This crank drives a palletizing robot's upper arm through a rod. Sizes run from the shoulder axis and the arm's middle plane. A reducer bolts on 128 mm to the left: 222 mm spigot, twelve M12 on a 188 mm circle, nine on 136 mm. A 60 mm journal enters from the right, its collar at 66 mm. The rod's eye, 42 mm wide and 52 mm in radius, swings in the middle plane on a 40 mm pin, held in 50 mm bores 400 mm behind the axis, up to 70° either side of square. One degree past that, folded toward the lower arm, the fork must meet dampers 74 mm behind the arm's centre line. Peak torque is 9.3 kN·m, so the rod pulls 23 kN square and 68 kN folded. The fork travels from 20° below level to 120° above. One degree past both ends the crank must hit 80 × 50 mm dampers, centred 166 mm from the axis and 123 mm left. They stand 34 mm high on the front and back of a frame post, 40 mm thick, that points 75° below straight ahead. With the fork 15° below level, a 10 mm zeroing pin comes through the frame 195 mm from the axis, 31° below straight back. Beside the hub, the lower arm reaches 58 mm and the frame starts at 150 mm. Beyond a radius of 141 mm, the lower arm reaches 120 mm. We make 300 a year.

The reducer sits beside the rod's plane, so the crank has to step sideways. A 250 mm hub flange leads into a neck that runs back and inward to a fork with a 56 mm slot. Casting this in ductile iron gives the curved neck, the fork and two stop dogs in one piece.

The neck decides the strength. It is about 91 × 63 mm and lies 95 mm beside the rod. Folded, the pull along the crank is 64 kN, and 64,000 × 95 / 60,000 = 101 MPa from sideways bending alone. With bending in the other plane and twist I estimate up to 295 MPa in an emergency stop. Common 500-7 iron yields at 320 in thin walls but only at 290 in those over 60 mm, so it is too weak for this neck. The crank must be cast in 600-3, which yields at 340 there, and even so this has to be tested. A pocket about 60 mm deep is cored into the neck's underside toward the fork, where the levers are shorter; it ends 50 mm short of the section above. The only other hole in the neck is a shallow one for the zeroing pin, and the neck runs into the hub on a 25 mm radius.

Faces and bores are cut from both sides. Holes in the dogs' tips and the fork hold the casting meanwhile.

The part in build123d (millimetres):

```python
"""Crank."""

import math
from collections import namedtuple
from functools import cache
from build123d import *

Hole = namedtuple("Hole", "kind at along d depth fine", defaults=(0,))
Seat = namedtuple("Seat", "at out face bores")
UP = (0, 0, 1)
LEFT = (0, 1, 0)
RIGHT = (0, -1, 0)
BACK = (-1, 0, 0)
SIDES = (1, -1)


def polar(radius, angle):
    return radius * math.cos(math.radians(angle)), radius * math.sin(math.radians(angle))


CRANK = 400
TRAVEL_3 = (-20, 120)
OVERRUN = 1  # degrees from each end of the crank's travel to its damper
SYNC_3 = -15
DRAFT = 1.5
STOCK = 2.5
LEAD_IN = 0.8
LEAD_ANGLE = 30
PITCH = {3: 0.5, 4: 0.7, 5: 0.8, 6: 1, 8: 1.25, 10: 1.5, 12: 1.75, 14: 2, 16: 2, 20: 2.5, 24: 3}
LEAN, LEAD_SLOPE = math.tan(math.radians(DRAFT)), math.tan(math.radians(LEAD_ANGLE))
OUTPUT_Y = 128
OUTPUT_D = 222
OUTPUT_BOLTS = [polar(r, 120 * g + a) for g in range(3) for r, angles in ((94, (-27, -9, 9, 27)), (68, (-22, 0, 22))) for a in angles]
HUB_R = 125
CRANK_IN = 66
FORK_GAP, FORK_FACE, FORK_R = 28, 62, 56
Damper = namedtuple("Damper", "length width height pitch offset")
POST_DAMPER = Damper(80, 50, 34, 44, -11)
POST_ANGLE, POST_HALF, DOG_IN, DOG_OUT = -75, 20, 123, 147  # the front dog passes beside the damper's own screws


def both_sides(x, y, z, face, bores):
    return [Seat((x, s * y, z), (0, s, 0), face, bores) for s in SIDES]


CRANK_SYNC = (195, 211)
CRANK_ZERO = polar(CRANK_SYNC[0], CRANK_SYNC[1] + SYNC_3)
FORK_BORE = [(50, 38)]
CRANK_SEATS = [
    Seat((0, OUTPUT_Y + 4, 0), LEFT, 2 * HUB_R + 2, [(OUTPUT_D, 4)]), Seat((0, CRANK_IN, 0), RIGHT, 104, [(60, 62.5)]),
    *both_sides(-CRANK, FORK_FACE, 0, 92, FORK_BORE)]
CRANK_EYES = [  # they hold the casting while it is bored
    *[Hole("drill", (x, DOG_OUT, z), RIGHT, 8.5, depth) for x, z, depth in ((75, 180, 26), (-89, -174, 65))],  # in the tips of the stop dogs
    *[Hole("drill", (55 - CRANK, s * 60, z), (0, -s, 0), 8.5, 36) for s in SIDES for z in (20, -20)]]
CRANK_HOLES = [*(Hole("tap", (x, OUTPUT_Y, z), RIGHT, 12, 19) for x, z in OUTPUT_BOLTS), Hole("ream", (CRANK_ZERO[0], 122, CRANK_ZERO[1]), RIGHT, 10, 15)]


def belt(circles):
    """The outline that runs anticlockwise round circles (x, y, r); a negative radius is a hollow."""
    runs = []
    for (x0, y0, r0), (x1, y1, r1) in zip(circles, circles[1:] + circles[:1]):
        way = math.atan2(y1 - y0, x1 - x0) - math.acos((r0 - r1) / math.hypot(x1 - x0, y1 - y0))
        out = Vector(math.cos(way), math.sin(way))
        runs.append((Vector(x0, y0) + out * r0, Vector(x1, y1) + out * r1))
    edges = []
    for (start, end), (onward, _) in zip(runs, runs[1:] + runs[:1]):
        edges += [Edge.make_line(start, end), Edge.make_tangent_arc(end, end - start, onward)]
    return Face(Wire(edges))


def disc(x, y, radius):
    return Face(Wire.make_circle(radius, Plane((x, y, 0))))


def polygon(points):
    return Face(Wire.make_polygon(points))


def slab(outline, start, end, edge=0, draft=DRAFT, plane=Plane.XZ):
    """A drafted pad on an outline in X and Z, from y = start to y = end, its far edge rounded; on Plane.XY it runs along Z."""
    sense = -1 if plane == Plane.XZ else 1
    face, way = plane.offset(sense * start) * outline, plane.z_dir * (sense * (end - start))
    if face.normal_at().dot(way) < 0:
        face = -face
    solid = Solid.extrude_taper(face, way, draft) if draft else Solid.extrude(face, way)
    return solid.fillet(edge, solid.faces().sort_by(Axis((0, 0, 0), way))[-1].edges()) if edge else solid


def pad(outline, start, end, edge=0, draft=DRAFT):
    return slab(outline, start, end, edge, draft, Plane.XY)


def barrel(outline, y0, y1, edge, parting=0):
    """A pad that is drafted both ways from its parting."""
    return slab(outline, parting, y0, edge).fuse(slab(outline, parting, y1, edge))


def faired(rows, count):
    """Rows at even steps, on curves that pass through the given ones and never overshoot them."""
    rates = [[(v - u) / (b[0] - a[0]) for u, v in zip(a, b)] for a, b in zip(rows, rows[1:])]
    slopes = [rates[0], *([2 * p * q / (p + q) if p * q > 0 else 0 for p, q in zip(a, b)] for a, b in zip(rates, rates[1:])), rates[-1]]
    for i in range(count):
        station = rows[0][0] + (rows[-1][0] - rows[0][0]) * i / (count - 1)
        k = min(sum(row[0] <= station for row in rows), len(rows) - 1) - 1
        h = rows[k + 1][0] - rows[k][0]
        t = (station - rows[k][0]) / h
        yield [(1 + 2 * t) * (1 - t) ** 2 * a + t * (1 - t) ** 2 * h * p + t * t * (3 - 2 * t) * b + t * t * (t - 1) * h * q
               for a, b, p, q in zip(rows[k], rows[k + 1], slopes[k], slopes[k + 1])]


def limb(rows, along="x", wall=0, count=16, keep=slice(None)):
    """A loft through rounded sections, drafted to both sides; with a wall, the room inside it."""
    wires = []
    for station, a0, a1, y0, y1, r in list(faired(rows, count))[keep]:
        a0, a1, y0, y1, r = a0 + wall, a1 - wall, y0 + wall, y1 - wall, max(r - wall, 4)
        inset, mid = r + LEAN * ((y1 - y0) / 2 - r), (y0 + y1) / 2
        section = belt([(a1 - r, mid, r), (a1 - inset, y1 - r, r), (a0 + inset, y1 - r, r), (a0 + r, mid, r), (a0 + inset, y0 + r, r), (a1 - inset, y0 + r, r)])
        wires.append((Plane((station, 0, 0), UP, BACK) if along == "x" else Plane.XY.offset(station)) * section.outer_wire())
    return Solid.make_loft(wires)


def turned(profile):
    """A solid of revolution about Z, from points (diameter, z)."""
    return Solid.revolve(polygon([(d / 2, 0, z) for d, z in profile]), 360, Axis.Z)


def pitch_of(hole):
    return hole.fine or PITCH.get(hole.d, 0)


def drill_depth(hole):
    """How deep the drill's full diameter goes."""
    return hole.depth + {"tap": 2.5 * pitch_of(hole), "ream": 1}.get(hole.kind, 0)


def drilled(holes):
    """What drills, taps and reamers take away."""
    tools = []
    for hole in holes:
        d, end = hole.d - pitch_of(hole) if hole.kind == "tap" else hole.d, drill_depth(hole)
        thread = [(hole.d, hole.depth), (d, hole.depth)] if hole.kind == "tap" else []
        tools.append(Plane(hole.at, z_dir=hole.along) * turned([(0, -1), (hole.d, -1), *thread, (d, end), (0, end + 0.3 * d * (hole.kind != "flat"))]))
    return tools


def milled(seats):
    """What facing and boring take away; each step has a lead-in."""
    tools = []
    for seat in seats:
        profile = [(0, STOCK + 1), (seat.face, STOCK + 1), (seat.face, 0)] if seat.face else [(0, 0)]
        z = 0
        for d, depth in seat.bores:
            profile += [(d + 2 * LEAD_IN, z), (d, z - LEAD_IN / LEAD_SLOPE)]
            z = -depth
            profile.append((d, z))
        tools.append(Plane(seat.at, z_dir=seat.out) * turned([*profile, (0, z)]))
    return tools


def cored(seats, proud=STOCK + 1):
    """The cast holes that leave stock in the bores."""
    cores = []
    for seat in (s for s in seats if s.bores):
        profile, z = [(0, proud)], proud
        for d, depth in seat.bores:
            profile += [(d - 2 * STOCK, z), (d - 2 * STOCK, STOCK - depth)]
            z = STOCK - depth
        cores.append(Plane(seat.at, z_dir=seat.out) * turned([*profile, (0, z)]))
    return cores


def boss(seat, root, edge=1.5):
    """The cast pad under a face that looks sideways."""
    x, y, z = seat.at
    return slab(disc(x, z, seat.face / 2 - 2), y - seat.out[1] * root, y + seat.out[1] * STOCK, edge)


def through(outline, reach):
    return slab(outline, -reach, reach, draft=0)


def fork_gap(way, reach=0):
    """The slot for the parallel rod's eye; the rod leaves it upward (1) or downward (-1)."""
    circles = [(-62 - reach, -72 - reach, 8), (52, -72 - reach, 8), (68, -28, -8), (215, 48, 8), (215, 70 + reach, 8), (-62 - reach, 70 + reach, 8)]
    return through(belt([(x - CRANK, way * z, r) for x, z, r in circles][::way]), FORK_GAP)


CRANK_PARTING = 84
CRANK_ROWS = [(-395, -50, 48, -55, 55, 12), (-320, -72, 36, -54, 60, 14), (-260, -88, 20, -20, 84, 16), (-200, -100, 2, 40, 112, 16),
              (-140, -106, -6, 63, 127, 14), (-110, -106, 20, 70, 130, 14), (-50, -106, 20, 75, 130, 14)]  # x, z0, z1, y0, y1, r
CRANK_THROAT = (*polar(148, 176), 25)  # x, z, r: the neck runs round into the hub, clear of the folded lower arm
DOG_ANGLES = {1: POST_ANGLE + TRAVEL_3[1] + OVERRUN, -1: POST_ANGLE + TRAVEL_3[0] - OVERRUN}


def dog_outline(side, circles):
    """Circles (radius, distance behind the striking face, r) of the dog that meets the post's front (1) or back (-1)."""
    face = POST_HALF + POST_DAMPER.height
    return Rot(0, 0, DOG_ANGLES[side]) * belt([(u, side * (face + t), r) for u, t, r in circles][::side])


@cache
def crank_skin():
    with BuildPart() as crank:
        add(limb(CRANK_ROWS, count=12))
        add(slab(disc(*CRANK_THROAT), 140, 40), mode=Mode.SUBTRACT)
        add(barrel(disc(0, 0, HUB_R), CRANK_IN + 2, OUTPUT_Y + 4 + STOCK, 2, CRANK_PARTING))
        add(barrel(disc(-CRANK, 0, FORK_R), -59, 59, 9))
        add(pad(belt([(-305, 8, 26), (-215, 66, 16)]), -115, -26, 8, 3), mode=Mode.SUBTRACT)
        add(slab(disc(*CRANK_ZERO, 13), 100, 122, 2))
        # stop dogs, on roots round the hub; the front one passes beside the lower arm
        for side, inner, (u, t) in ((1, DOG_IN, (42, 76)), (-1, CRANK_PARTING, (92, 46))):
            lip, round_hub = 6 - LEAN * max(DOG_OUT - POST_DAMPER.width - inner, 0), [(0, -POST_HALF - POST_DAMPER.height, -129)] * (side > 0)
            add(slab(dog_outline(side, [(122, lip, 6), (199, lip, 6), (190, 26, 6), (u, t, 6), *round_hub]), inner, DOG_OUT, 3))
            root = dog_outline(side, [(90, 7, 6), (190, 7, 6), (u - 1, t - 3, 6), (u - 10, t - 22, 6)]) & disc(0, 0, 137)
            add(barrel(root, CRANK_IN + 6, OUTPUT_Y + 3, 0, CRANK_PARTING))
        add(slab(disc(0, 0, HUB_R - 14), CRANK_IN, CRANK_PARTING, 6, 5), mode=Mode.SUBTRACT)
        add([boss(seat, 20) for seat in CRANK_SEATS[1:]])
    return crank.part


@cache
def cast_crank():
    return crank_skin().cut(fork_gap(1)).cut(*cored(CRANK_SEATS[2:])).cut(through(disc(0, 0, 30 - STOCK), 140))


casting = cast_crank()
seats = CRANK_SEATS
holes = CRANK_HOLES + CRANK_EYES

with BuildPart() as piece:
    add(casting)
    for tool in milled(seats):
        add(tool, mode=Mode.SUBTRACT)
    for kind in ("flat", "drill", "ream", "tap"):
        if tools := drilled([hole for hole in holes if hole.kind == kind]):
            add(tools, mode=Mode.SUBTRACT)

result = piece.part
```
